Two small servos stand side by side between the side plates of an animatronic head, and hang by their ears on a cross bar at each end. Design the bar; one design serves both ends, ten a year.

Datum: the middle of the bar's top face, where the ears lie.

- The side plates' inner faces are 46 mm apart. One M3 screw comes through each plate, 9.5 mm below the top face, and reaches 5 mm in.
- The servo ears take M3 screws from above at 7 and 17 mm to either side of the middle, all on the bar's centre line. They reach 3.5 mm below the ears.
- The servo cases begin 4 mm from that line.

A stalled servo pushes with about 19 N along the bar and 50 N across it. The servos are taken out for repair, so the threads will be used again.

With loads this small the screws set the size. The bar is 46 mm long, milled to length so that it also spaces the side plates. It is 7 mm wide, which leaves 0.5 mm to the servo cases.

All the screws end in the bar, so it has six blind M3 threads: four from above, 4.5 mm deep, and one in each end, 6 mm deep. The outer servo screws stand right over the end threads. With the tap drill's run-out their holes reach 6 mm down, and the end thread's upper edge is at 8 mm, so 2 mm of metal is left between them. The 13 mm height then leaves 2 mm below the end thread.

6061-T6 machines cleanly and holds a thread that is undone now and then. The end holes are drilled in a jig.

The model, in build123d:

```python
"""Servo bar."""

from build123d import *

LEFT, RIGHT = -1, 1
SIDES = (LEFT, RIGHT)
PITCH = {2: 0.4, 3: 0.5, 4: 0.7}
INNER = 23
LIP_Y = 12
LIP_HOLES_Y = (-5, 5)
BAR_W, BAR_H, BAR_SCREW = 7, 13, 9.5
BAR_THREADS = (4.5, 6)  # deep, for the servos and at the ends


def on_face(point, normal):
    return Location(Plane(origin=point, z_dir=normal))


def tapped(d, depth):
    """A blind thread, with the tap drill three pitches deeper."""
    Hole(d / 2, depth)
    Hole((d - PITCH[d]) / 2, depth + 3 * PITCH[d])


DOWN = (Align.CENTER, Align.CENTER, Align.MAX)

# The lip servos' flanges lie on two of these
with BuildPart() as bar:
    Box(BAR_W, 2 * INNER, BAR_H, align=DOWN)
    with Locations(*[(0, s * LIP_Y + y) for s in SIDES for y in LIP_HOLES_Y]):
        tapped(3, BAR_THREADS[0])
    with Locations(*[on_face((0, s * INNER, -BAR_SCREW), (0, s, 0)) for s in SIDES]):
        tapped(3, BAR_THREADS[1])

result = bar.part
```
